- One side of a spraying drone's landing gear, carrying a front and a rear foot.
- Datum: centre of the tube's front upper end, in the leg's own plane.
- Rear upper end: 654 mm behind and 127 mm below the datum.
- Both ends enter sockets for 30 mm tube, 54 mm deep, each with an M5 cross bolt 30 mm from the tube's end, square to the leg's plane. Downward, the front socket points 30.5° forward and the rear one 13° rearward.
- Rubber feet clip round the two lowest points, which lie about 540 mm below the datum and at least 650 mm apart.
- Cross-tube clamps grip it 446 mm below the datum, 72 and 499 mm behind it.
- Landing: 809 N up at each foot.
- Only the feet may touch level ground.
- 2,000 a year.

One continuous tube carries both feet, so there is no joint near the ground. Six bends, all in one plane and all of 115 mm radius, need one bending die, and the tube is only turned over where the bends change side. The 6061 is bent in the softer T4 temper, drilled, then aged to T6 and anodised.

- From the front socket the tube runs forward, then curls back under, which puts the feet 727 mm apart. At most it stands 133 mm ahead of the front foot. As a cantilever that gives 809 N × 133 mm = 108 N m. The 1.5 mm wall has a section modulus of 912 mm³, so the stress is about 120 MPa against a yield of 276.
- Between the feet the tube rises by 132 mm, so only the feet touch the ground.
- The end straights are 373 and 84 mm long, more than the sockets' 54 mm.
- Cross holes are 6 mm for M5 bolts, which allows for bending tolerance.

The part in OpenSCAD (millimetres):

```openscad
// Leg, drawn in its own plane: x runs rearward, y up.
//
// The datum, the centre of the tube's front upper end, lies at (-272, 566).

$fn = 96;

leg_d = 30;
leg_wall = 1.5;
leg_r = 115;
leg_start = [-272, 566];
leg_heading = 239.5;
leg_bends = [52, 112, -43.5, -39, 157.5, -15.5, 0];
leg_feeds = [373, 48, 100, 252, undef, 150, 84];  // the missing one brings both feet to one height
leg_bolt = 30;
leg_hole = 6;

bend_step = 1.5;  // degrees per facet along a bend
eps = 0.1;

function along(a) = [cos(a), sin(a)];
function left(a) = [-sin(a), cos(a)];

// The point reached by a bend that starts at a point with heading a.
function bent(at, a, bend) = at + sign(bend) * leg_r * (left(a) - left(a + bend));

// The start, end and heading of each straight.
function walk(feeds, i = 0, at = leg_start, a = leg_heading) =
    i == len(feeds) ? [] :
    let (end = at + feeds[i] * along(a), bend = leg_bends[i])
    concat([[at, end, a]], walk(feeds, i + 1, bent(end, a, bend), a + bend));

trial = walk([for (feed = leg_feeds) is_undef(feed) ? 0 : feed]);
fall = (trial[4][1] + leg_r * left(trial[4][2]))[1]
     - (trial[1][1] + leg_r * left(trial[1][2]))[1];
level_feed = round(100 * fall / -along(trial[4][2])[1]) / 100;

leg_stops = walk([for (feed = leg_feeds) is_undef(feed) ? level_feed : feed]);
last = len(leg_stops) - 1;

// Points and headings along the centre line, run past both ends.
function route(past) = [
    for (i = [0:last])
        let (
            start = leg_stops[i][0],
            end = leg_stops[i][1],
            a = leg_stops[i][2],
            bend = leg_bends[i],
            n = ceil(abs(bend) / bend_step)
        )
        each [
            [start - (i == 0 ? past : 0) * along(a), a],
            [end + (i == last ? past : 0) * along(a), a],
            for (k = [1:1:n - 1]) [bent(end, a, bend * k / n), a + bend * k / n]
        ]
];

// A round bar swept along the route.
module bar(d, past = 0) {
    stations = route(past);
    n = $fn;
    m = len(stations);
    polyhedron(
        points = [
            for (s = stations, k = [0:n - 1])
                let (t = 360 * k / n, p = s[0] + d / 2 * cos(t) * left(s[1]))
                [p[0], p[1], d / 2 * sin(t)]
        ],
        faces = [
            [for (k = [0:n - 1]) k],
            for (i = [0:m - 2], k = [0:n - 1])
                let (next = (k + 1) % n)
                [i * n + k, (i + 1) * n + k, (i + 1) * n + next, i * n + next],
            [for (k = [0:n - 1]) m * n - 1 - k]
        ],
        convexity = 10
    );
}

module leg() {
    bolts = [
        leg_stops[0][0] + leg_bolt * along(leg_stops[0][2]),
        leg_stops[last][1] - leg_bolt * along(leg_stops[last][2])
    ];
    difference() {
        bar(leg_d);
        bar(leg_d - 2 * leg_wall, past = eps);
        for (at = bolts)
            translate([at[0], at[1], 0])
                cylinder(d = leg_hole, h = 40, center = true);
    }
}

leg();
```
